Both hose connections of a hydraulic cylinder lie near its rod end. Oil for the far end needs a fixed line along the barrel.

- Two steel port bosses, 20 mm across, stand on the barrel with their axes 374 mm apart.
- Facing holes of 10.1 mm in the bosses receive the line. It may reach to within 4 mm of each boss's axis.
- The holes' axis lies 9 mm from the barrel's surface.
- Pressure: up to 200 bar.
- Flow: up to 9 l/min, when the rod runs in.
- The joint must not leak and is never opened.
- The line is exposed to stones and mud.
- 120 a year.

A straight length of 10 mm hydraulic tube fits the holes and clears the barrel by 4 mm. What's left to choose is the wall and the length.

With a 1.5 mm wall the bore is 7 mm. At 9 l/min the oil runs at 150,000 / 38.5 = 3,900 mm/s, reasonable for such a short line. The greatest hoop stress at 200 bar is 20 × (5² + 3.5²) / (5² - 3.5²) = 58 MPa, a quarter of mild steel's yield, which leaves reserve for pressure peaks and dents.

I saw it to 364 mm. Each end then stops 5 mm from its boss's axis and sits 5 mm deep in the hole at the boss's middle, enough to hold it square for welding. The gap between the bosses is only 354 mm, so the tube can't go in once they are fixed: it is welded into both on the bench, all round, and then the bosses are welded to the barrel. Mild steel welds easily, and two welds replace four fittings that could loosen. The ends stay plain, and the tube is coated with the barrel.

The model, in build123d:

```python
"""Long pipe."""

from build123d import *

LONG_BARREL = 505
PORT_PITCH = 38
PORT_BASE = 46
PORT_GLAND = 47
PIPE_D = 10
PIPE_WALL = 1.5
PIPE_GAP = 5


def ports(barrel, at_base=False):
    """Along a barrel: the port that opens straight into it, the one that feeds the pipe, and the pipe's far end."""
    if at_base:
        return PORT_BASE, PORT_BASE + PORT_PITCH, barrel - PORT_GLAND
    return barrel - PORT_GLAND, barrel - PORT_GLAND - PORT_PITCH, PORT_BASE


def pipe_length(length):
    _, feed, far = ports(length)
    return feed - far - 2 * PIPE_GAP


length = LONG_BARREL

with BuildPart() as tube:
    Cylinder(PIPE_D / 2, pipe_length(length))
    Hole(PIPE_D / 2 - PIPE_WALL)

result = tube.part
```
